Two tapered roller bearings with a bore of 25 carry a robot's wrist on one shaft. Their inner rings stand 32 apart, small ends toward each other, inside a housing bored to 41, and an M8 screw clamps the whole stack with about 16 kN. That force must not reach the rollers, whose preload is set by shims measured at each assembly. Design what goes between the rings. The wrist swings slowly to and fro in sealed grease, and 100 are needed a year.

A plain tube carries the clamping force from ring to ring past the rollers. I turn it from C45 bar and plate it. The bore is 25.1, so it slides on the shaft without locating anything. At Ø30 outside it has 212 mm² of section: 16 kN gives 75 MPa and shortens it by 0.011 mm. That is to be allowed for when the shims are chosen, so that the preload is right once the screw is tightened. It also clears the 41 bore by 5.5 all round.

The bearings set the outside: at the small end of a 32005's inner ring the tables allow a shoulder of Ø30 at most, and a wider one can rub the roller cage. Ø32, which the shaft has under its seals, would be 2 too wide here. The shims may be no wider than the tube. Stock shim rings for a 25 shaft are 35 outside and would rub too, so I ask the designer of the shim packs for rings cut to 25 x 30.

The length is 31.5. The missing 0.5 is left for shims, because grinding a spacer to fit each pair of bearings takes longer than choosing from a pack.

CAD program (CadQuery, mm):

```python
"""Wrist spacer. With its shims it holds the inner rings apart, so that the screw's pull passes the rollers by."""

import cadquery as cq

SHIM = 0.5                       # packs of shims, 0.2 to 0.8 as measured, set the tapered bearings
NOSE_BOSS_W = 72
WRIST_BEARING, WRIST_SEAL = (25, 47, 15), (32, 47, 5)      # 32005
WRIST_SPACER = 30                # outside, for the shims too: a wider shoulder can rub the cage at the inner ring's small end

WRIST_RING = NOSE_BOSS_W / 2 - WRIST_SEAL[2]
WRIST_GAP = WRIST_RING - WRIST_BEARING[2]      # the inner rings begin here, on either side

spacer = (
    cq.Workplane("XY")
    .circle(WRIST_SPACER / 2)
    .circle((WRIST_BEARING[0] + 0.1) / 2)
    .extrude(2 * WRIST_GAP - SHIM)
)

result = spacer
```
